A hand pump's plunger runs in a steel sleeve with a seal at its top. This part shuts the seal in. Heights are from the sleeve's top face.

- Plunger: 10 mm, passes through and must not rub.
- Seal: U-cup, 10 x 16 mm, in a pocket open at the top. At 50 MPa it pushes upwards with 6.1 kN and must find no wide gap to creep into.
- Sleeve: M24x1.5 outside, over the top 12 mm; its 32 mm hexagon begins 15 mm down.
- It must come off with the fitter's one spanner when the seal is changed.
- The pump's lever comes down to 27.5 mm above the datum, and a link passes 25 mm from the plunger's axis.
- 2,000 a year, on wet sites.

The seal's pocket has to close fully, so the nut must seat on the sleeve's top face and nowhere else. Its inside is 14.5 mm deep, which leaves 0.5 mm above the sleeve's hexagon.

I turn it from 32 mm hexagon bar of C45, so one spanner fits both pieces. The M24x1.5 thread ends in a 3 mm relief, 24.5 mm across, which lets the tap run out and the sleeve reach the roof. At that thinnest wall the load gives 6,100 / 415 = 15 MPa.

The plunger's hole is 10.2 mm: 0.1 mm all round keeps the nut off the plunger and gives the seal little room to creep. The nut is 23.5 mm high with a 9 mm roof, more than the load needs, and stays well under the lever. It is zinc-plated, 8 µm thick, and passivated: blackening alone soon lets it rust on wet sites, and a rusted thread may not come off for a new seal. The plate takes 4 x 8 = 32 µm off the thread's pitch diameter, so the thread is tapped to 6G, which is 32 µm larger than 6H, and gauged to 6H after plating. The fitter greases the thread each time the nut goes on, because the sleeve is copper-plated and would eat the zinc wherever water joined the two.

The model, in CadQuery:

```python
"""Gland nut. Seats on the sleeve's top and shuts the seal's pocket.

z = 0 is the nut's open lower end, 14.5 mm below the sleeve's top face.
"""

from math import cos, radians, tan
import cadquery as cq

FINE = 1.5  # pitch of all fine threads
RELIEF_W = 2 * FINE  # thread relief
PLUNGER_D = 10
HEX_AF = 32
GLAND_M = 24  # tapped 6G, gauged 6H after zinc plating
GLAND_SPIGOT = 15
GLAND_H = 24
GLAND_DEPTH = GLAND_SPIGOT - 0.5


def hex_chamfer(at, way):
    """Corners of the 30 degree chamfer on a hexagon's end."""
    return [((HEX_AF - 1) / 2, at), ((HEX_AF + 6) / 2, at + way * 3.5 * tan(radians(30)))][::way]


deep, room = GLAND_DEPTH, GLAND_M + 0.5
top = GLAND_H - 0.5
bore_r = (PLUNGER_D + 0.2) / 2

# Half section of the turned piece: (radius, station)
turned = (
    cq.Workplane("XZ")
    .polyline([
        (GLAND_M / 2, 0), *hex_chamfer(0, 1), *hex_chamfer(top, -1),
        (bore_r + 0.5, top), (bore_r, top - 0.5), (bore_r, deep),
        (room / 2, deep), (room / 2, deep - RELIEF_W), (GLAND_M / 2, deep - RELIEF_W),
    ])
    .close()
    .revolve(360, (0, 0, 0), (0, 1, 0))
)

nut = (
    cq.Workplane("XY")
    .polygon(6, HEX_AF / cos(radians(30)))
    .extrude(GLAND_H)
    .intersect(turned)
)

result = nut
```
